Design the link between shoulder and elbow of a spot welding robot. The axes are parallel, 870 mm apart. Datum: the shoulder axis, and the robot's middle plane.

Both reducers offer their output faces 140 mm from that plane. The shoulder's is 250 mm across, with 18 M10 on a 111 mm radius and six M16 on 86 mm. The elbow's is 210 mm across, with 15 M10 on 88 mm and six M16 on 67 mm. All are in three groups. The reducer bodies, 274 and 238 mm across, end 10 mm short of those faces.

Three 36 mm stop pins with 50 mm buffers are pressed in from the inner side, two of them 192 mm from the shoulder axis and one 168 mm from the elbow's. As the arm lies back, one meets a bare 36 mm pin on the turret, 192 mm behind the shoulder axis and 1.7 mm below it. Lying back level, the arm must pass a lug whose top is 72 mm below the shoulder axis, 192 to 272 mm out. Peak shoulder torque is 10.9 kN m. Cables run along the outer face. 400 a year.

A hollow ductile iron casting gives a stiff box and two thick hubs in one piece, and 400 a year pays for the pattern and core.

The beam is 193 mm deep and 83 mm thick, with walls of 10 and 12 mm. At the peak torque it sees about 45 MPa. Its rear edge lies only 57 mm behind the line of the axes, so when level it passes the lug by about 12 mm. An edge at 67 mm would still pass by about 4 mm, but with the stop pin at 76° the buffer would meet the turret's pin only 1.6° past level, where that edge would be nearly 3 mm into the lug. With the pin at 77° they meet 0.6° past level, and the edge clears the lug by about 2 mm even with the buffer crushed through, 2.7° past level.

The rear screws of the cover and plates on the outer face lie close to that edge, so their threads run 14 mm deep, out through the corner of the core. The fender that some arms carry there starts 270 mm from the shoulder axis, and would catch the end of the lug past level. Its designer is asked to start it at 280 mm where it stands out behind the beam.

Each hub reaches over its reducer's body and seats on the output face. Screws sit in three pockets on a 30 mm floor. With preloads of 50 and 130 kN and friction of 0.12, the shoulder joint holds about 20 kN m.

The casting parts at mid-thickness with 3° draft. Two holes of about 76 mm in the inner face carry the core; they lie near the middle of the beam's depth, where they cost little stiffness. The seats, pockets and pin bores are machined from two sides.

The model, in CadQuery:

```python
"""Upper arm."""

import math
import cadquery as cq

PIPE = 9.73  # Rp 1/8 of ISO 7-1, for taper plugs and fittings
PITCH = {6: 1, PIPE: 0.907, 10: 1.5}  # ISO 261
TAP_DRILL = {6: 5, PIPE: 8.8, 10: 8.5}
CLEARANCE = {10: 11, 16: 17.5}  # ISO 273


def polar(radius, angle, at=(0, 0)):
    return at[0] + radius * math.cos(math.radians(angle)), at[1] + radius * math.sin(math.radians(angle))


def circle_of(count, pitch_d, first=0, at=(0, 0)):
    return [polar(pitch_d / 2, first + k * 360 / count, at) for k in range(count)]


def grid(us, vs):
    return [(u, v) for u in us for v in vs]


def moved(spots, at):
    return [(at[0] + u, at[1] + v) for u, v in spots]


UPPER_ARM = 870
DRAFT = 3
LEAD_IN = 0.5
PRESS = 0.02
MARK = 4
STRAP_PITCH = 86


def strap_spots(*straps):
    """The screws of straps, each given by its place and the angle that the bundle runs at."""
    return [polar(STRAP_PITCH / 2, angle + turn, at) for at, angle in straps for turn in (90, -90)]


ARM_INNER, ARM_OUTER, ARM_PARTING, CARRIER_FACE, POCKET_FLOOR = 112, 195, 153, 140, 170


def bolt_groups(first, radius, angles):
    return [polar(radius, first + third + a) for third in (0, 120, 240) for a in angles]


J2_GROUPS, J3_GROUPS = 90, 30
J2_REDUCER = dict(body=274, carrier=250, small=bolt_groups(J2_GROUPS, 111, (-32.5, -19.5, -6.5, 6.5, 19.5, 32.5)),
                  large=bolt_groups(J2_GROUPS, 86, (-10.5, 10.5)), grease=polar(108, 150), scale=1)
J3_REDUCER = dict(body=238, carrier=210, small=bolt_groups(J3_GROUPS, 88, (-30, -18, 0, 18, 30)),
                  large=bolt_groups(J3_GROUPS, 67, (-12, 12)), grease=(0, 44), scale=0.8)
STOP_PIN = (36, 77)
STOP_PIN_DEPTH = 35
SHOULDER_TRACK, ELBOW_TRACK = 192, 168
ARM_STOPS = [polar(SHOULDER_TRACK, 47), polar(SHOULDER_TRACK, 77), polar(ELBOW_TRACK, -98, (0, UPPER_ARM))]
SHOULDER_BOSS_D, ELBOW_BOSS_D = 320, 282
BEAM_FRONT, BEAM_REAR, BEAM_BLEND, ARM_WALL, ARM_EDGE = 136, -57, 120, 10, 12  # the rear edge clears the turret's lug until the stop pins meet
ROOM_REAR, ROOM_FRONT, ROOM_BOTTOM, ROOM_TOP, ROOM_R = BEAM_REAR + ARM_WALL + 2, BEAM_FRONT - ARM_WALL - 2, 165, 725, 30
CORE_HOLES, CORE_HOLE_D = grid([34], (260, 630)), 80
BOLT_POCKET = [(88, -84), (128, -40), (128, 40), (88, 84), (64, 20), (64, -20)]
CABLE_LINE = 32
ARM_STRAPS = [((CABLE_LINE, z), 90) for z in (212, 695)]
INNER_STRAP = ((40, 385), 150)
ARM_COVER = (345, 525)
ARM_COVER_HOLES = grid((CABLE_LINE - 72, CABLE_LINE + 72), (ARM_COVER[0] + 12, ARM_COVER[1] - 12))
ARCH_PLATE_HOLES = grid([-36], (548, 586))
ARM_FENDER_HOLES = grid([-38], (284, 322))
EQUIPMENT_TAPS = [p for at in CORE_HOLES for p in circle_of(3, 44, 90, at)]
SPARE_TAPS = grid((CABLE_LINE - 50, CABLE_LINE + 50), (262, 290, 622, 650))
STOP_BOSS_D, LIFTING_EYE = 60, [(110, 136)]
ARM_STUD = [(92, 560)]
ARM_ENDS = [(J2_REDUCER, (0, 0), J2_GROUPS), (J3_REDUCER, (0, UPPER_ARM), J3_GROUPS)]
ARM_PORTS = [p for r, at, _ in ARM_ENDS for p in moved([r["grease"]], at)]


def level(y):
    """A workplane across the arm, with x and z as its coordinates and -Y as its normal."""
    return cq.Workplane("XZ", origin=(0, y, 0))


def drilled(face, spots, d, depth):
    """Plain holes toward -Y, or toward +Y where the depth is negative."""
    return level(face).pushPoints(spots).circle(d / 2).extrude(depth)


def turned(profile, face, spots):
    """Revolves corners (radius, level) about an axis along Y at each spot."""
    tool = cq.Workplane("XY").polyline(profile).close().revolve(360, (0, 0, 0), (0, 1, 0))
    return cq.Workplane("XY").newObject([tool.translate((x, face, z)).val() for x, z in spots])


def tapped(face, spots, thread, depth):
    """Blind threads toward -Y."""
    core, floor = TAP_DRILL[thread] / 2, depth + 2 * PITCH[thread]
    profile = [(0, 0), (thread / 2, 0), (thread / 2, -depth), (core, -depth), (core, -floor), (0, -floor - core * math.tan(math.radians(20)))]
    return turned(profile, face, spots)


def seat(face, spots, d, depth):
    """An H7 bore toward +Y with a lead-in chamfer."""
    return turned([(0, 0), (d / 2 + LEAD_IN, 0), (d / 2, LEAD_IN), (d / 2, depth), (0, depth)], face, spots)


def drafted(profile, *ends, edge=0):
    """A body that tapers from the parting to one end, or to one on each side, with a radius on the edges there."""
    body = None
    for end in ends:
        half = level(ARM_PARTING).add(profile).toPending().extrude(abs(end - ARM_PARTING), taper=DRAFT)
        if edge:
            half = half.faces("<Y").edges().fillet(edge)
        if end > ARM_PARTING:
            half = half.mirror("XZ", (0, ARM_PARTING, 0))
        body = half if body is None else body.union(half)
    return body


def blend(edge, boss_d):
    """Where a blend leaves the beam's edge and where it meets the boss, from the boss' centre."""
    reach = boss_d / 2 + BEAM_BLEND
    u = edge + math.copysign(BEAM_BLEND, edge)
    v = math.sqrt(reach**2 - u**2)
    return (edge, v), (u * boss_d / 2 / reach, v * boss_d / 2 / reach)


def upper_arm_body():
    front_low, shoulder_front = blend(BEAM_FRONT, SHOULDER_BOSS_D)
    rear_low, shoulder_rear = blend(BEAM_REAR, SHOULDER_BOSS_D)
    front_high, elbow_front, rear_high, elbow_rear = [
        (u, UPPER_ARM - v) for edge in (BEAM_FRONT, BEAM_REAR) for u, v in blend(edge, ELBOW_BOSS_D)]
    side = (
        level(ARM_PARTING)
        .moveTo(*front_low)
        .lineTo(*front_high)
        .tangentArcPoint(elbow_front, relative=False)
        .threePointArc((0, UPPER_ARM + ELBOW_BOSS_D / 2), elbow_rear)
        .tangentArcPoint(rear_high, relative=False)
        .lineTo(*rear_low)
        .tangentArcPoint(shoulder_rear, relative=False)
        .threePointArc((0, -SHOULDER_BOSS_D / 2), shoulder_front)
        .tangentArcPoint(front_low, relative=False)
        .close()
    )
    stop_boss = level(ARM_PARTING).pushPoints(ARM_STOPS[:1]).circle(STOP_BOSS_D / 2)
    return drafted(side, ARM_OUTER, ARM_INNER, edge=ARM_EDGE).union(drafted(stop_boss, ARM_OUTER - 4, ARM_INNER, edge=5))


def upper_arm_room():
    outline = (
        level(ARM_PARTING)
        .center((ROOM_REAR + ROOM_FRONT) / 2, (ROOM_BOTTOM + ROOM_TOP) / 2)
        .rect(ROOM_FRONT - ROOM_REAR - 2 * ROOM_R, ROOM_TOP - ROOM_BOTTOM - 2 * ROOM_R)
        .offset2D(ROOM_R)
    )
    room = drafted(outline, ARM_OUTER - ARM_WALL, ARM_INNER + ARM_WALL, edge=6)
    for at, toward in zip(ARM_STOPS[1:], (-90, 135)):
        room = room.cut(
            level(ARM_OUTER)
            .pushPoints([polar(30, toward, at)])
            .slot2D(90 + STOP_BOSS_D / 2, STOP_BOSS_D, toward)
            .extrude(ARM_OUTER - ARM_INNER)
        )
    cores = level(ARM_PARTING).pushPoints(CORE_HOLES).circle(CORE_HOLE_D / 2)
    return room.union(drafted(cores, ARM_INNER - 40))


def bolt_pocket(scale):
    corners = [(scale * u, scale * v) for u, v in BOLT_POCKET]
    sketch = (
        cq.Sketch()
        .polygon(corners + corners[:1])
        .vertices(">X").fillet(60 * scale).reset()
        .vertices("<X").fillet(20 * scale).reset()
        .vertices(">Y or <Y").fillet(14 * scale).reset()
    )
    return level(ARM_OUTER).placeSketch(sketch).extrude(ARM_OUTER - POCKET_FLOOR)


arm = upper_arm_body().cut(upper_arm_room())

for r, at, first in ARM_ENDS:
    arm = arm.cut(drilled(ARM_INNER, [at], r["body"] + 6, -20))
    arm = arm.cut(seat(ARM_INNER + 20, [at], r["carrier"], CARRIER_FACE - ARM_INNER - 20))
    pocket = bolt_pocket(r["scale"])
    for third in (0, 120, 240):
        arm = arm.cut(pocket.rotate((0, 0, 0), (0, -1, 0), first + third).translate((at[0], 0, at[1])))
    for spots, thread in ((r["small"], 10), (r["large"], 16)):
        arm = arm.cut(drilled(POCKET_FLOOR, moved(spots, at), CLEARANCE[thread], POCKET_FLOOR - CARRIER_FACE))

# the rear ones come out through the room's corner radius
arm = arm.cut(drilled(ARM_OUTER, ARM_COVER_HOLES + ARCH_PLATE_HOLES + ARM_FENDER_HOLES + SPARE_TAPS + ARM_STUD, 6, ARM_WALL + 4))
arm = arm.cut(tapped(ARM_OUTER, strap_spots(*ARM_STRAPS), 6, ARM_WALL + 2))
arm = arm.cut(drilled(ARM_INNER, strap_spots(INNER_STRAP), 6, -ARM_WALL))

# Passages into the gear rooms, and the threads of their plugs
arm = arm.cut(drilled(ARM_OUTER, ARM_PORTS, 6.6, ARM_OUTER - CARRIER_FACE))
arm = arm.cut(tapped(ARM_OUTER, ARM_PORTS, PIPE, 10))

arm = arm.cut(seat(ARM_INNER, ARM_STOPS, STOP_PIN[0] - 2 * PRESS, STOP_PIN_DEPTH))
arm = arm.cut(drilled(ARM_OUTER, LIFTING_EYE, 34, 2))
arm = arm.cut(tapped(ARM_OUTER - 2, LIFTING_EYE, 10, 18))

# Notches in the rims. At an axis' zero each lines up with the next link's, and one gauge enters both
arm = arm.cut(level(ARM_INNER).pushPoints([(150, 0), (-132, UPPER_ARM)]).slot2D(28, MARK).extrude(-6))

arm = arm.cut(drilled(ARM_OUTER, EQUIPMENT_TAPS, 8, ARM_WALL))

result = arm
```
